Inside a three-jaw chuck, one sliding piece turns a drawbar's 25 mm stroke into jaw movement; positions here are from the chuck's front face at mid-stroke. Three jaws at 120° reach in with T-hooks, heads 27 mm wide and 10.96 thick, necks 16 wide and 11.5 long, whose inner faces lie 19 mm from the axis at 23 deep and move outward at 10° towards the rear; the piece runs in a 100 mm bore between a ledge at 17, open to 92 mm, and a plate at 84 with an 80 mm hole, and must stay behind 10 at full travel. From the rear it takes a screw head 35 mm across and 19.5 long, turned by a 14 mm key from the front, and an M40 x 1.5 retainer 28 long with a 52 mm flange, a plain neck 37.6 mm across on the 12 mm next to it, and an M6 locking screw that bears on the neck; it sees 29 kN pull, 32 kN push and 54 kN per hook, well greased, and 1,500 are needed a year.

The hooks slide under load, so the grooves must be hard and exact: 20MnCr5, turned, grooved on a tilted indexing fixture, case-hardened and ground.

The main length is 48.5 mm: the 73.5 mm between 10.5 and the rear plate, less the 25 mm stroke. A 91 mm spigot 6.5 long enters the 92 mm opening, and the shoulder behind it stops on the ledge. The 99.96 mm diameter slides in the bore.

Each T-groove is 28 x 11 mm with a 17 mm throat through lips 11 mm thick. The grooves run right through. At the rear face their floors are 27.5 mm from the axis, just outside the 54 mm boss, so the cutter leaves freely.

The boss is 38 mm long and bored 48 deep from behind: 28 for the retainer and 20 for the screw head, which keeps 0.5 mm float. A 20 mm hole lets the key through. The M40 thread has a 4 mm relief at its inner end.

The part in FreeCAD (millimetres):

```python
"""Wedge plunger.

z = 0 is its own front face, 23 mm behind the chuck's front face at mid-stroke; +z points to the front.
Only SHOULDER_Z, RECESS_Z and PLUNGER_Z are measured from the chuck's front face.
"""

import math
import FreeCAD as App
import Part
from FreeCAD import Vector

JAWS = 3
JAW_ANGLES = [360 / JAWS * i for i in range(JAWS)]
BETWEEN = 180 / JAWS  # from a jaw to midway between two
PLAY = 0.04  # sliding fits
GAP = 0.5  # faces that only clear each other
LEAD_IN = 1  # chamfers on the outer edges
STROKE, WEDGE_ANGLE = 25, 10
WEDGE_R = 19  # groove floor at the plunger's front
WEDGE_W, WEDGE_H, THROAT_W, LIP_H = 28, 11, 17, 11  # T-groove
BODY_H = 89
BORE_D = 100
SHOULDER_D, SHOULDER_Z = 92, -17  # the bore's floor ends the opening stroke
RECESS_H = 5
RECESS_Z = RECESS_H - BODY_H
COVER_H = 10
PLUNGER_Z = -COVER_H - GAP - STROKE / 2  # at full travel the front stays GAP behind the limit at 10
PLUNGER_L = PLUNGER_Z - STROKE / 2 - RECESS_Z  # runs between the bore's floor and the rear plate
SPIGOT_D, SPIGOT_L = SHOULDER_D - 2 * GAP, PLUNGER_Z + STROKE / 2 - SHOULDER_Z
BOSS_D, BOSS_L, KEY_HOLE = 54, 38, 20
BUSH_THREAD = 40
BUSH_L = 28
RELIEF_L = 4
RELIEF_D, POCKET_D, POCKET_L = 41, 36, 48
BUSH_NECK_L = 12
LOCK_D, LOCK_L, LOCK_Z = 6, 8, 7  # set screw on the retainer's neck


def wedge_plane(z):
    """Square to a T-groove whose mouth lies at height z: x across it, y outward from its floor."""
    slope = math.radians(WEDGE_ANGLE)
    across = Vector(0, 1, 0)
    outward = Vector(math.cos(slope), 0, math.sin(slope))
    along = Vector(math.sin(slope), 0, -math.cos(slope))
    return App.Placement(Vector(WEDGE_R, 0, z), App.Rotation(across, outward, along, "ZXY"))


def circles(part, d, *heights):
    """The round edges of diameter d at these heights."""
    return [e for e in part.Edges if isinstance(e.Curve, Part.Circle)
            and abs(2 * e.Curve.Radius - d) < 0.001
            and any(abs(e.Curve.Center.z - z) < 0.001 for z in heights)]


end = -PLUNGER_L - BOSS_L
spigot = Part.makeCylinder(SPIGOT_D / 2, SPIGOT_L, Vector(0, 0, -SPIGOT_L))
piston = Part.makeCylinder((BORE_D - PLAY) / 2, PLUNGER_L - SPIGOT_L, Vector(0, 0, -PLUNGER_L))
boss = Part.makeCylinder(BOSS_D / 2, -end, Vector(0, 0, end))
plunger = spigot.multiFuse([piston, boss]).removeSplitter()
plunger = plunger.makeChamfer(
    LEAD_IN,
    circles(plunger, SPIGOT_D, 0) + circles(plunger, BORE_D - PLAY, -SPIGOT_L, -PLUNGER_L)
    + circles(plunger, BOSS_D, end))

# Pocket for the draw screw's head, behind it the retainer's thread and its relief
for d, length, z in [
    (KEY_HOLE, -end, end),
    (POCKET_D, POCKET_L, end),
    (BUSH_THREAD, BUSH_L, end),
    (RELIEF_D, BUSH_NECK_L, end),
    (RELIEF_D, RELIEF_L, end + BUSH_L),
]:
    plunger = plunger.cut(Part.makeCylinder(d / 2, length, Vector(0, 0, z)))
lock = Part.makeCylinder(LOCK_D / 2, LOCK_L, Vector(BOSS_D / 2, 0, end + LOCK_Z), Vector(-1, 0, 0))
plunger = plunger.cut(lock.rotated(Vector(0, 0, 0), Vector(0, 0, 1), BETWEEN))

# Three sloping flats, each with a T-groove
lip = WEDGE_H + LIP_H
half = [
    (WEDGE_W / 2, 0),
    (WEDGE_W / 2, WEDGE_H),
    (THROAT_W / 2, WEDGE_H),
    (THROAT_W / 2, lip),
    (BORE_D / 2, lip),
    (BORE_D / 2, lip + 2 * LIP_H),
]
outline = half + [(-x, y) for x, y in reversed(half)]
points = [Vector(x, y, -BODY_H) for x, y in outline]
groove = Part.Face(Part.makePolygon(points + points[:1])).extrude(Vector(0, 0, 2 * BODY_H))
for a in JAW_ANGLES:
    turn = App.Placement(Vector(0, 0, 0), App.Rotation(Vector(0, 0, 1), a))
    plunger = plunger.cut(groove.transformed((turn * wedge_plane(0)).toMatrix()))

result = plunger.removeSplitter()
Part.show(result)
```
